Two M10 screws, one above the other, clamp the ground steel column of a tool grinder in its 80 mm bore, and each presses through a loose pad that must not mark the column, since a burr would jam it when it is next turned. Each pad is put in from outside, through the screw's thread with its 8.5 mm core, into a plain 8.5 mm hole that forms the last 4 mm before the column. Together the two must hold the column against 16.5 N m, from 60 N at a wheel 275 mm to its side, and 600 pads are needed a year.

Brass is softer than the steel column, so the pad beds to the column's curve and takes the marks itself. It is a plain pin, turned on the bar and parted off.

The diameter of 8.4 mm just passes the core of the M10 thread and is guided by the plain hole. The length of 6 mm matters more: the thread stops 4 mm from the column, and a pad of 4 mm or less would let the screw run out of thread before it pressed. At 6 mm the screw meets the pad with 2 mm of thread still ahead of it.

Each pad pushes the column against the far side of the bore, so friction acts in two places. At a friction of 0.15 each screw must press with 16.5 / (4 x 0.15 x 0.04) = 688 N, or 15 N/mm² on the bedded face. Both ends are chamfered 0.4 mm, so the pad goes in either way round.

The model, in FreeCAD:

```python
"""Pad."""

import FreeCAD as App
import Part
from FreeCAD import Vector

PAD_HOLE = 8.5
PAD_L = 6

pad = Part.makeCylinder((PAD_HOLE - 0.1) / 2, PAD_L, Vector(0, 0, 0))
rims = [e for e in pad.Edges if isinstance(e.Curve, Part.Circle)]
pad = pad.makeChamfer(0.4, rims)

result = pad
Part.show(result)
```
